Two ports in a robot vacuum's dust box stay shut while it cleans and open to the air stream when a docking tower empties it. The same flap must serve both, so 200,000 are needed a year.

Take the hinge axis as datum; it is level and lies above the port. The port is 26 wide and reaches from 0.3 to 17 below the axis, in a wall whose face is 1.0 to 1.3 behind it. Side ribs stand about 29.7 apart at the flap's lower end. Open-topped slots in them, 2.2 wide, take the hinge out to 16.4 each side of the middle; a lid closes them later. A torsion spring, 4.1 long with a bore of 2.3, sits on the hinge at the left end, its fixed leg outermost. The flap swings 85 degrees. When shut it bears up to 3 kPa. The air is dusty.

One ABS moulding combines plate and hinge, parted through the hinge's axis so that it needs no slide. The hinge is a 2 mm rod, 32.4 long, whose ends drop into the slots. The spring slips onto it from the left.

The plate is 18 high and 1.6 thick. It overlaps the port by 1 mm at the bottom and by 1.15 and 1.7 at the sides. Its left edge is set in by 0.55, so that the swinging flap passes the spring's fixed leg. A notch 4 wide and 2 deep in the upper left corner makes room for the coil. That leaves a small leak beside the spring, which I accept.

Strength is no issue: 3 kPa over a 26 mm span gives 0.25 N mm per millimetre of height, about 0.6 MPa. The thickness serves stiffness and easy filling. Flap and seat are hard plastic, so it holds back dust but isn't airtight.

CAD program (CadQuery, mm):

```python
"""Port flap."""

import cadquery as cq

FLAP_L = 18
PORT_FLAP_W = 29.4

PORT_SPRING = dict(wire=0.4, coil_r=1.35, turns=8, pitch=0.42, leg=9, preload=48)
FLAP_LEG_LEAN = 3.5
FLAP_LEG_RISE = 20


def coil_length(spring):
    return (spring["turns"] + (270 + FLAP_LEG_LEAN + FLAP_LEG_RISE) / 360) * spring["pitch"] + spring["wire"]


width = PORT_FLAP_W
spring = PORT_SPRING

left = 0.55 - width / 2
notch = coil_length(spring) + 0.4 - width / 2

plate = (
    cq.Workplane("XZ", origin=(0, 1, 0))
    .polyline([
        (left, -FLAP_L),
        (width / 2, -FLAP_L),
        (width / 2, 0),
        (notch, 0),
        (notch, -2),
        (left, -2),
    ])
    .close()
    .extrude(1.6)
)
pin = cq.Workplane("YZ", origin=(-width / 2 - 1.5, 0, 0)).circle(1).extrude(width + 3)

flap = plate.union(pin)

result = flap
```
